Two posts carry a flat head plate above a driverless truck. Beneath it, a housing must hide the cable junctions and carry a camera and a lamp, about 1.5 kg with their brackets. 300 a year.

Datum: midway between the post axes, at the head plate's underside; x rearward, z up, in mm.
- Posts: 40 square at y ±95, painted, with M4 threads in their outer faces at z −20 and −76.
- Head plate: 6 thick, x −137 to +20, y ±115.
- A signal lamp 62 across hangs from the plate at x = −113 and must stay visible from the front.
- Camera bracket and lamp bracket bolt up against z = −98, with M4 screws at (−65, ±32) and (−40, ±15).
- Leads pass down at (−41, 41) and (0, 0), and forward at z = −14. Grommets need 13 mm holes.
- The housing must come off without disturbing the posts.

A light box with many holes suits folded sheet. I use 2 mm DC01, laser cut and bent, with black paint.

The sides slip over the welded posts from the front. They are 230.6 mm apart inside, 0.3 mm a side more than the posts' 230 mm, which leaves room for paint. Four M4 screws enter the posts from outside. Once the signal lamp is off, the housing slides away to the front and the posts stay as they are.

The floor lies at z = −98 and narrows at the rear to pass between the posts. Sheet of 2 mm is too thin for useful M4 threads, so four 5.4 mm holes take clinch nuts for the two brackets.

The front wall is at x = −77, 5 mm behind the signal lamp. The side walls run on past it as ears to the head plate's front edge, but only near the top, so the lamp stays in view. The rear wall is 60 mm high and leaves a gap under the head plate for air. Three 13 mm holes take the leads' grommets.

The part in OpenSCAD (millimetres):

```openscad
// Head housing. A folded box under the head plate; its sides run forward as ears and back over the post tubes.
// The solid stands on z = 0: its x is 127 more than the brief's, and its z 98 more. The heights among the sizes count from the ground under the truck.

$fn = 96;
eps = 0.01;

SHEET_T = 2;
POST = 40;
POST_X = 127;
POST_Y = 95;
HEAD_Z = 1548;
HEAD_T = 6;
HEAD_FRONT = -10;
HOUSING_FRONT = 50;
HOUSING_Z = 1450;
HEAD_TOP = HEAD_Z + HEAD_T;
HEAD_HALF = POST_Y + POST / 2;
HEAD_REAR = POST_X + POST / 2;
HEAD_SCREW_Z = [1472, 1528];
HOUSING_HALF = HEAD_HALF + 0.3;  // inside its walls, which slip over the welded post when both are coated
HOUSING_HOLE = 13;
HOUSING_HOLES = [[86, 41], [POST_X, 0]];
BEACON_LEAD_Z = HEAD_Z - 14;
CAMERA_BRACKET_X = 62;
YOKE_X = [5, 87];
YOKE_SCREW_Y = 15;
FLOOR_SCREWS = [
    for (y = [-YOKE_SCREW_Y, YOKE_SCREW_Y]) [YOKE_X[1], y],
    for (y = [-32, 32]) [CAMERA_BRACKET_X, y]
];
CLEAR_M4 = 4.5;
CLINCH_M4 = 5.4;  // hole for a self-clinching nut
SIDES = [-1, 1];

// The points that round corner p, between its neighbours a and b.
function corner(a, p, b, r) =
    let (
        u = (a - p) / norm(a - p),
        v = (b - p) / norm(b - p),
        h = acos(u * v) / 2,
        c = p + (u + v) / norm(u + v) * r / sin(h),
        from = p + u * r / tan(h) - c,
        start = atan2(from.y, from.x),
        sweep = (180 - 2 * h) * sign(v.x * u.y - v.y * u.x),
        n = ceil($fn * abs(sweep) / 360)
    )
    [for (i = [0 : n]) c + r * [cos(start + sweep * i / n), sin(start + sweep * i / n)]];

function xy(p) = [p.x, p.y];

// A closed polygon of points [x, y, corner radius].
module outline(points) {
    n = len(points);
    polygon([
        for (k = [0 : n - 1])
            let (p = points[k])
            each p[2] == 0
                ? [xy(p)]
                : corner(xy(points[(k + n - 1) % n]), xy(p), xy(points[(k + 1) % n]), p[2])
    ]);
}

// A hole from the origin down along -z.
module drill(d, depth) {
    translate([0, 0, -depth - eps])
        cylinder(d = d, h = depth + 2 * eps);
}

// A half outline [u, v] with its mirror image in v.
function both_sides(points) = concat(
    points,
    [for (i = [len(points) - 1 : -1 : 0]) [points[i].x, -points[i].y]]
);

// A square bend along the edge a to b of a sheet on z = 0, and its flange; shape: a height, or points of [along the edge, height, corner radius].
module flange(a, b, t, r, shape) {
    length = norm(b - a);
    steps = $fn / 4;
    points = is_num(shape)
        ? [[0, r + t, 0], [length, r + t, 0], [length, shape, 3], [0, shape, 3]]
        : shape;
    translate([a.x, a.y, 0])
        rotate([0, 0, atan2(b.y - a.y, b.x - a.x)]) {
            // bend, lapping into the floor and the flange
            translate([length, 0, 0])
                rotate([90, 0, -90])
                    linear_extrude(length)
                        polygon([
                            [-eps, 0],
                            for (i = [0 : steps])
                                let (w = -90 + 90 * i / steps)
                                [(r + t) * cos(w), r + t + (r + t) * sin(w)],
                            [r + t, r + t + eps],
                            [r, r + t + eps],
                            for (i = [steps : -1 : 0])
                                let (w = -90 + 90 * i / steps)
                                [r * cos(w), r + t + r * sin(w)],
                            [-eps, t]
                        ]);
            translate([0, -r, 0])
                rotate([90, 0, 0])
                    linear_extrude(t)
                        outline(points);
        }
}

t = SHEET_T;
high = HEAD_TOP - HOUSING_Z;
front = HOUSING_FRONT + 2 * t;
step = POST_X - POST / 2 - 1;
rear = HEAD_REAR - 2 * t;
half = HOUSING_HALF - t;
neck = POST_Y - POST / 2 - 1;
side = [
    [front, 2 * t, 0],
    [step, 2 * t, 0],
    [step, 3 * t, 0],
    [HEAD_REAR, 3 * t, 4],
    [HEAD_REAR, high, 0],
    [HEAD_FRONT, high, 0],
    [HEAD_FRONT, high - 24, 10],
    [HOUSING_FRONT - 8, high - 52, 20],
    [HOUSING_FRONT - 8, 3 * t, 4],
    [front, 3 * t, 0]
];

difference() {
    union() {
        linear_extrude(t)
            polygon(both_sides([[front, half], [step, half], [step, neck], [rear, neck]]));
        for (m = [0, 1])
            mirror([0, m, 0])
                flange([front, -half], [step, -half], t, t, [for (p = side) p - [front, 0, 0]]);
        flange([front, half - 0.5], [front, 0.5 - half], t, t, HEAD_Z - HOUSING_Z - 0.5);
        flange([rear, -neck], [rear, neck], t, t, 60);  // air passes over it
    }
    for (s = SIDES, z = HEAD_SCREW_Z)
        translate([POST_X, s * (HOUSING_HALF + t), z - HOUSING_Z])
            rotate([-90 * s, 0, 0])
                drill(CLEAR_M4, t);
    for (p = FLOOR_SCREWS)
        translate([p.x, p.y, t])
            drill(CLINCH_M4, t);
    for (p = HOUSING_HOLES)
        translate([p.x, p.y, t])
            drill(HOUSING_HOLE, t);
    translate([HOUSING_FRONT, 0, BEACON_LEAD_Z - HOUSING_Z])
        rotate([0, -90, 0])
            drill(HOUSING_HOLE, t);
}
```
